- Job: a keyed taper sleeve that wedges between a hub and a 25 mm shaft, grips the shaft, and can be jacked out again.
- Datum: shaft axis and large face. Angles start at the hub's smooth half hole.
- Hub: cone 57.15 mm at the large face, 8° included, 25.4 mm long. Half holes on a 54 mm circle, parallel to the axis: smooth and blind at 0°, threaded 3/8 in BSW at ±95°.
- Two set screws, 9.525 mm across and 15.9 mm long with domed points, run in the hub's threads and push the sleeve inwards with 8.5 kN each. They must end below the large face. One of them also does the jacking.
- Shaft: nominal to 0.125 mm under. Key 8 x 7 mm, DIN 6885-1.
- Peak torque 486 N·m, of which friction on the shaft carries about 125.
- Dusty, sometimes damp; stored boxed.
- 20,000 a year.

To shrink onto the shaft and spring back, the sleeve has one 2 mm slit, opposite the 0° hole. The saw runs on 1.5 mm into the far wall, leaving 8.2 mm to flex.

Grey iron bends at about half the stress of steel for the same closing, but a shaft 0.125 mm under size still overstresses it on paper. Before the batch is made, sample bushes must close on a 24.875 mm shaft without cracking at the tapped hole; if any cracks, the bush changes to ductile iron of at least 325 N/mm² proof stress, which the keyway needs; the common 400 grade, at 250, is too soft. Cone and bore are turned from bar in one chucking, so they run true.

Smooth pockets at ±95° are 10.2 mm across: they clear the screws by 0.34 mm a side yet hold them in the hub's thread. At 14.5 mm deep they seat the screws 0.7 mm under the face. The 0° half hole is tapped through for jacking.

The 25.06 mm bore slides on by hand. The keyway sits 55° from the tapped hole, clear of the flexing section. At peak torque its flank sees 313 N/mm² against 325 proof stress, almost no margin. This bore therefore needs a service factor of 2 or more: at 243 N·m in running, the flank sees 102 N/mm².

Phosphate and oil are there to hold off rust.

The part in OpenSCAD (millimetres):

```openscad
// Bush. Large face on z = 0, small end toward -z, slit toward +x.
// Angles here start at the slit; the brief's 0 degrees, the tapped half hole, is at 180.

$fn = 192;
eps = 0.01;

BIG_D = 57.15;
LENGTH = 25.4;
TAPER = 4;  // degrees a side
SMALL_D = BIG_D - 2 * LENGTH * tan(TAPER);
HOLE_CIRCLE = 54;
RIM_CHAMFER = 0.3;
SHAFT_D = 25;
BORE_D = SHAFT_D + 0.06;
BORE_CHAMFER = 0.6;
KEY_W = 8;
KEY_DEPTH = 3.3;
KEY_TOP = BORE_D / 2 + KEY_DEPTH;
KEY_CORNER_R = 0.25;
SLIT_W = 2;
NOTCH_R = 14;
THREAD_D = 9.525;  // 55 degree Whitworth form, drawn plain
POCKET_ANGLES = [85, -85];
JACK_ANGLE = 180;
KEY_ANGLE = JACK_ANGLE - 55;
POCKET_D = 10.2;  // clears the screw as the ring closes, yet keeps it in the hub's half thread
POCKET_DEPTH = 14.5;  // a seated screw ends 0.7 under the large face
DRILL_POINT = 118;
FLOOR_SLOPE = tan(90 - DRILL_POINT / 2);
POCKET_TIP = POCKET_DEPTH + POCKET_D / 2 * FLOOR_SLOPE;
MOUTH_D = 10.6;

module at_hole_centre(angle) {
    rotate([0, 0, angle]) translate([HOLE_CIRCLE / 2, 0, 0]) children();
}

// Tapered ring with chamfered rims and bore
module ring() {
    // The rim chamfers are measured along the taper
    rim_r = RIM_CHAMFER * sin(TAPER);
    rim_z = RIM_CHAMFER * cos(TAPER);
    rotate_extrude()
        polygon([
            [BORE_D / 2 + BORE_CHAMFER, 0],
            [BORE_D / 2, -BORE_CHAMFER],
            [BORE_D / 2, -LENGTH + BORE_CHAMFER],
            [BORE_D / 2 + BORE_CHAMFER, -LENGTH],
            [SMALL_D / 2 - RIM_CHAMFER, -LENGTH],
            [SMALL_D / 2 + rim_r, -LENGTH + rim_z],
            [BIG_D / 2 - rim_r, -rim_z],
            [BIG_D / 2 - RIM_CHAMFER, 0]
        ]);
}

// 90 degree countersink
module mouth() {
    translate([0, 0, -MOUTH_D / 2])
        cylinder(h = MOUTH_D / 2 + eps, r1 = 0, r2 = MOUTH_D / 2 + eps);
}

module pocket() {
    rotate_extrude()
        polygon([
            [0, -POCKET_TIP],
            [POCKET_D / 2, -POCKET_DEPTH],
            [POCKET_D / 2, eps],
            [0, eps]
        ]);
    mouth();
}

module jack_hole() {
    translate([0, 0, -LENGTH - eps])
        cylinder(h = LENGTH + 2 * eps, d = THREAD_D);
    mouth();
}

module keyway_and_slit() {
    translate([0, 0, -LENGTH - eps])
        linear_extrude(height = LENGTH + 2 * eps) {
            rotate(KEY_ANGLE)
                translate([0, -KEY_W / 2])
                    offset(r = KEY_CORNER_R) offset(delta = -KEY_CORNER_R)
                        square([KEY_TOP, KEY_W]);
            translate([-NOTCH_R, -SLIT_W / 2])
                square([BIG_D, SLIT_W]);
        }
}

difference() {
    ring();
    // Smooth blind pockets: the screws run in the hub's half threads and push on these floors
    for (angle = POCKET_ANGLES)
        at_hole_centre(angle) pocket();
    // Threaded half hole: a screw in it jacks the bush out of the hub
    at_hole_centre(JACK_ANGLE) jack_hole();
    // Keyway, slit and relief notch
    keyway_and_slit();
}
```
